One arm of a robot gripper stands far from the frame, and this piece carries it. The arm is upright, round, 13.96 mm in diameter, and is set by hand in height and turn.

The carrier lies against the flat underside of a 25 mm wide slotted beam, whose centre is 170 mm from the arm's axis. Two M5 screws, side by side and 12 mm apart, go up into the slot. In line with this carrier, and level with it, lies that of the opposite arm, which ends 232 mm from this arm's axis. For resetting, the arm must move at least 8 mm further out and 40 mm in.

The arm loads it with a 22 N m tipping moment in the long plane, and 20 N sideways, 142 mm below the beam. Twist is the worry at this length. Height is free down to 25 mm below the beam. The robot carries it, so mass counts. Sixty a year.

Slots through the whole length would open the section exactly where twist builds up. I therefore slot only the part where the screws travel, from 125 to 179 mm from the arm's axis. That gives 9 mm outward and 45 mm inward, of which the opposite carrier leaves 44 mm.

From there to the arm it stays a full bar, 32 × 16 mm. Seven 13 mm cross holes lighten it and leave 1.5 mm of unbroken metal above and below. Those skins take the tipping: 22,000 / 14.5 / (32 × 1.5) = 32 MPa.

Under the slots an 11 mm deep channel leaves a 5 mm web and 3 mm ribs. Stress there is about 70 MPa, well within 6061-T6. The piece is 200 mm long, milled, cross-drilled in a jig and anodised black.

A 14 H7 bore with a 2 mm slit grips the arm, drawn shut by two M3 screws from the end face.

The model, in FreeCAD:

```python
"""Long bracket."""

import FreeCAD as App
import Part
from FreeCAD import Vector

EDGE = 0.5
POCKET_R = 3.5  # corners of the lightening pockets
CLEARANCE = {3: 3.4, 4: 4.5, 5: 5.5, 6: 6.6}
COUNTERBORE = {3: 6, 4: 7.5, 5: 9, 6: 11}
SUNK = {3: 3.2, 4: 4.4, 5: 5.2, 6: 6.5}  # depth at which a cap head lies flush
ARM_D = 14
BRACKET_W, BRACKET_OFFSET, BRACKET_R = 32, 5, 2
BRACKET_T, BRACKET_RIB = 5, 3  # web and ribs of the channel under the slots
HEAD_FRONT, HEAD_BACK, HEAD_T = 12, 14, 16
SHORT_BRACKET, LONG_BRACKET = 120, 200  # overall lengths; only the long one is built here
TWIN_PITCH, SLOT_MARGIN = 12, 9
BRACKET_WEB = {SHORT_BRACKET: 12, LONG_BRACKET: BRACKET_T}
SLOT_START = {SHORT_BRACKET: 27, LONG_BRACKET: 125}
CHANNEL_START = {SHORT_BRACKET: HEAD_BACK, LONG_BRACKET: SLOT_START[LONG_BRACKET] - SLOT_MARGIN + BRACKET_RIB}
CROSS_HOLE, CROSS_FIRST, CROSS_PITCH, CROSS_COUNT = 13, 20, 15, 7  # lighten the bar between the arm and the slots, and leave its top and bottom whole
CROSS_HOLES = [(CROSS_FIRST + k * CROSS_PITCH, BRACKET_OFFSET + BRACKET_W / 2, -HEAD_T / 2) for k in range(CROSS_COUNT)]
TWIN_SLOTS = [BRACKET_OFFSET + side * TWIN_PITCH / 2 for side in (-1, 1)]
SLIT, PINCH_Y, PINCH_PITCH, PINCH_THREAD = 2, 14, 8, 8
PINCH_Z = [-HEAD_T / 2 + side * PINCH_PITCH / 2 for side in (-1, 1)]

X, Y, Z = Vector(1, 0, 0), Vector(0, 1, 0), Vector(0, 0, 1)


def slot_centres(length):
    """First and last place of a screw in the slots of an arm bracket."""
    return SLOT_START[length], length - HEAD_FRONT - SLOT_MARGIN


def channel(length):
    """Size and middle of the channel under an arm bracket."""
    start, end = CHANNEL_START[length], length - HEAD_FRONT - BRACKET_RIB
    return (end - start, BRACKET_W - 2 * BRACKET_RIB), ((end + start) / 2, BRACKET_OFFSET)


def outline_edges(part, end):
    """The outer edges of the lowest (0) or highest (-1) face."""
    return sorted(part.Faces, key=lambda f: f.CenterOfMass.z)[end].OuterWire.Edges


def rounded_block(size, middle, top, radius):
    """Block of height HEAD_T below top, with rounded upright edges."""
    corner = Vector(middle[0] - size[0] / 2, middle[1] - size[1] / 2, top - HEAD_T)
    block = Part.makeBox(size[0], size[1], HEAD_T, corner)
    return block.makeFillet(radius, [e for e in block.Edges if e.BoundBox.ZLength > HEAD_T / 2])


def slot(first, last, y, width):
    """Slot through the full height, between two screw places."""
    r = width / 2
    a, b = Vector(first, y - r, 0), Vector(last, y - r, 0)
    c, d = Vector(last, y + r, 0), Vector(first, y + r, 0)
    wire = Part.Wire([
        Part.LineSegment(a, b).toShape(),
        Part.Arc(b, Vector(last + r, y, 0), c).toShape(),
        Part.LineSegment(c, d).toShape(),
        Part.Arc(d, Vector(first - r, y, 0), a).toShape(),
    ])
    return Part.Face(wire).extrude(Vector(0, 0, -HEAD_T))


length = LONG_BRACKET

first, last = slot_centres(length)
bracket = rounded_block((length, BRACKET_W), (length / 2 - HEAD_FRONT, BRACKET_OFFSET), 0, BRACKET_R)
bracket = bracket.makeChamfer(EDGE, outline_edges(bracket, -1))

size, middle = channel(length)
bracket = bracket.cut(rounded_block(size, middle, -BRACKET_WEB[length], POCKET_R))

for y in TWIN_SLOTS:
    bracket = bracket.cut(slot(first, last, y, CLEARANCE[5]))
bracket = bracket.cut(Part.makeBox(SLIT, BRACKET_W, HEAD_T, Vector(-SLIT / 2, 0, -HEAD_T)))

bracket = bracket.cut(Part.makeCylinder(ARM_D / 2, HEAD_T, Vector(0, 0, -HEAD_T)))  # 14 H7
for z, direction in ((0, -Z), (-HEAD_T, Z)):
    bracket = bracket.cut(Part.makeCone(ARM_D / 2 + EDGE, ARM_D / 2 - EDGE, 2 * EDGE, Vector(0, 0, z), direction))

for z in PINCH_Z:
    start = Vector(-HEAD_FRONT, PINCH_Y, z)
    bracket = bracket.cut(Part.makeCylinder(COUNTERBORE[3] / 2, SUNK[3], start, X))
    bracket = bracket.cut(Part.makeCylinder(CLEARANCE[3] / 2, HEAD_FRONT, start, X))
    bracket = bracket.cut(Part.makeCylinder(3 / 2, HEAD_FRONT + SLIT / 2 + PINCH_THREAD, start, X))  # M3 beyond the slit

for at in CROSS_HOLES:
    bracket = bracket.cut(Part.makeCylinder(CROSS_HOLE / 2, BRACKET_W, Vector(*at), -Y))

result = bracket.removeSplitter()
Part.show(result)
```
